- Keeps road water and grit away from a shaft seal on a car's driveline. It turns with the shaft, at up to 5,000 rpm.
- Datum: front face of the housing's nose, where the seal sits. The nose is 68 mm across at most and 8 mm long, and ends at a 90 mm boss.
- Shaft: 42.0 mm, smooth from the datum to 24 mm ahead of it. A groove follows there and must stay free.
- It goes on from the front, after the seal, and stays on by itself.
- It must not touch the housing.
- Salt water, stones, -40 to 120 °C.
- 150,000 a year.

A flat disc would fling water off but leave the seal open from the side. This one ends in a skirt that reaches 6.5 mm back over the nose. The skirt is 73 mm outside and 71 inside, which leaves at least 1.5 mm around the nose, and 1.5 mm remains to the boss behind. Dirt has to turn twice to reach the seal, and the spinning cone throws it outward.

The piece is drawn from 1 mm DC01 sheet in one thickness: collar, cone and skirt. Bends have an inner radius of 2 mm, two thicknesses, so the sheet doesn't crack.

The collar is 41.9 mm in the bore, a 0.1 mm press on the shaft, so no clip is needed. It grips the shaft over 4.4 mm, between about 6 and 10.4 mm ahead of the nose, and the bend in front of that ends at 13.4 mm, well short of the groove. A black coating keeps off rust.

The model, in FreeCAD:

```python
"""Front slinger. The shaft's axis is z, which points back to the housing; the nose's front face lies at z = 14."""

import math

import FreeCAD as App
import Part
from FreeCAD import Vector

FRONT_SEAL = (42, 62, 7)
SLINGER_T = 1
SLINGER_FIT = 0.1
FRONT_SLINGER = (FRONT_SEAL[0] - SLINGER_FIT, 73, 11, 20.5)  # bore, outside, depth of the cone and of the skirt


def slinger_line(bore, outside, cone, skirt):
    """The middle of the sheet: collar, cone and skirt, as (r, z)."""
    collar, rim = (bore + SLINGER_T) / 2, (outside - SLINGER_T) / 2
    return [(collar, 8), (collar, -2), (rim, cone), (rim, skirt)]


def bend_arc(r, z, radius, start, end):
    """Arc about (r, z) in the XZ plane, between two angles in radians."""
    points = [
        Vector(r + radius * math.cos(a), 0, z + radius * math.sin(a))
        for a in (start, (start + end) / 2, end)
    ]
    return Part.Arc(*points).toShape()


def make_slinger(*sizes):
    (collar, top), (_, low), (rim, cone), (_, skirt) = slinger_line(*sizes)
    bend = 2.5 * SLINGER_T
    under, over = bend + SLINGER_T / 2, bend - SLINGER_T / 2  # bend radii of the two sides of the sheet
    slope = math.atan2(cone - low, rim - collar)

    # centres of the two bends
    r1, z1 = collar + bend, low + bend * math.tan((math.pi / 2 + slope) / 2)
    r2, z2 = rim - bend, cone + bend * math.tan((math.pi / 2 - slope) / 2)
    dr, dz = math.sin(slope), -math.cos(slope)
    normal = slope - math.pi / 2  # angle of (dr, dz)

    def line(start, end):
        return Part.makeLine(Vector(start[0], 0, start[1]), Vector(end[0], 0, end[1]))

    profile = Part.Wire([
        line((r1 - under, top), (r1 - under, z1)),
        bend_arc(r1, z1, under, -math.pi, normal),
        line((r1 + under * dr, z1 + under * dz), (r2 + under * dr, z2 + under * dz)),
        bend_arc(r2, z2, under, normal, 0),
        line((r2 + under, z2), (r2 + under, skirt)),
        line((r2 + under, skirt), (r2 + over, skirt)),
        line((r2 + over, skirt), (r2 + over, z2)),
        bend_arc(r2, z2, over, 0, normal),
        line((r2 + over * dr, z2 + over * dz), (r1 + over * dr, z1 + over * dz)),
        bend_arc(r1, z1, over, normal, -math.pi),
        line((r1 - over, z1), (r1 - over, top)),
        line((r1 - over, top), (r1 - under, top)),
    ])
    return Part.Face(profile).revolve(Vector(0, 0, 0), Vector(0, 0, 1), 360)


result = make_slinger(*FRONT_SLINGER)
Part.show(result)
```
